Design the removable rear panel of a control box on a heat press. The box is 304 mm wide and 158.2 mm high at the back, with a 20 mm lip along top and bottom. M4 nuts sit in the lips, 120 mm either side of the middle, at 12 and 146.2 mm above the floor. Inside are 230 V terminals and a relay that gives off about 16 W, with cool air entering through the floor. Fingers must stay out. The panel can be touched, so it needs its own earth connection on the inside. Guards on either side leave 307 mm between them. 1,000 are needed a year, for a linty workshop.

The panel closes the box, lets warm air out and takes an earth wire. A flat sheet is enough, because the box's lips stiffen it once it is screwed on: 1.2 mm DC01, laser cut and powder coated.

It is 304 x 156.2 mm, the box's width and 2 mm less than its height, with 3 mm corners. Four 5 mm holes give the M4 screws room to meet their nuts.

The vents are 26 upright slots, 30 x 4 mm, in two rows of 13. Together they open about 30 cm². Both rows lie within the 118 mm between the lips, so no slot is blocked, and the upper row lets out the warmest air. A 4 mm slot keeps fingers out.

A 4 mm hole at the centre, between the rows, takes a pressed-in M4 stud for the earth wire. No bends are needed, so the panel comes off the laser finished but for its stud and coating.

The part in CadQuery (millimetres):

```python
"""Box back."""

from math import cos, radians, sin, tan
import cadquery as cq

SHEET = 1.2
BOX_W = 304
BOX_FRONT = 139
BOX_PANEL = 100
BOX_SLOPE = 20
BOX_D, BOX_LIP, BACK_SCREW_X = 120, 20, 120
RIDGE = cq.Vector(
    BOX_PANEL * cos(radians(BOX_SLOPE)),
    BOX_FRONT + BOX_PANEL * sin(radians(BOX_SLOPE)),
)
BOX_REAR = RIDGE.y - (BOX_D - RIDGE.x) * tan(radians(30))
SIDES = (-1, 1)
BACK_SCREWS = [(i * BACK_SCREW_X, z) for i in SIDES for z in (BOX_LIP - 8, BOX_REAR - BOX_LIP + 8)]

result = (
    cq.Workplane("XY", origin=(0, BOX_REAR / 2, 0))
    .box(BOX_W, BOX_REAR - 2, SHEET, centered=(True, True, False))
    .edges("|Z")
    .fillet(3)
    .faces(">Z")
    .workplane(origin=(0, BOX_REAR / 2, 0))
    .hole(4)  # earth stud
    .faces(">Z")
    .workplane(origin=(0, 0, 0))
    .pushPoints(BACK_SCREWS)
    .hole(5)
    .faces(">Z")
    .workplane(origin=(0, BOX_REAR / 2, 0))
    .rarray(20, BOX_REAR - 2 * BOX_LIP - 40, 13, 2)
    .slot2D(30, 4, 90)  # vents
    .cutThruAll()
)
```
